Ten small anchors in each machine, 200 a year, give M8 screws a firm thread where the steel plates and tubes are too thin or face the wrong way. Four carry a control box, four hold removable end plates and two hold an actuator's eyes. Each is fixed to 4 to 8 mm steel, or to a solid bar, by a side or by its rear end. The screws enter its front end by 8 to 15 mm. At the actuator, the upper eye's centre lies 12.5 mm in front of this end and the lower eye's 17.5 mm, and the 40 mm wide body must clear the surface behind the upper anchor. The largest load is 200 N across the screw, up to 17.5 mm in front of the end.

The load is tiny: 200 N at 49.5 mm from the rear weld gives about 4 MPa in a 25 mm square. Welding and the thread set the size instead. Square S235 bar has flat sides to weld by, and it needs only a saw cut and one tapped hole.

At 25 mm square there are 8.5 mm of steel round the M8 thread, so a side weld stays away from it. The thread is 18 mm deep for screws that enter up to 15. Drill run-out and point bring the hole to 22.5 mm, and the 32 mm length leaves 9.5 mm solid at the rear. That length also puts the actuator's axis 44.5 mm from the surface behind, so its 20 mm half-width clears by 24.5 mm. One length serves all ten places.

The part in FreeCAD (millimetres):

```python
"""Hanger block."""

import FreeCAD as App
import Part
from FreeCAD import Vector

PITCH = {3: 0.5, 4: 0.7, 5: 0.8, 6: 1, 8: 1.25, 10: 1.5, 12: 1.75, 16: 2}
TAP_RUNOUT, DRILL_POINT = 2, 0.6  # pitches drilled past a thread; the point's length over the drill's radius
HANGER_W, HANGER_L, HANGER_TAP = 25, 32, 18


def blind_tap(size, depth):
    """A tapped hole from z = 0 upward, with its drilled end and point."""
    core, drilled = (size - PITCH[size]) / 2, depth + TAP_RUNOUT * PITCH[size]
    thread = Part.makeCylinder(size / 2, depth)
    drill = Part.makeCylinder(core, drilled)
    point = Part.makeCone(core, 0, DRILL_POINT * core, Vector(0, 0, drilled))
    return thread.multiFuse([drill, point]).removeSplitter()


length = HANGER_L

tapped = blind_tap(8, HANGER_TAP)
block = Part.makeBox(HANGER_W, HANGER_W, length, Vector(-HANGER_W / 2, -HANGER_W / 2, 0))

result = block.cut(tapped).removeSplitter()
Part.show(result)
```
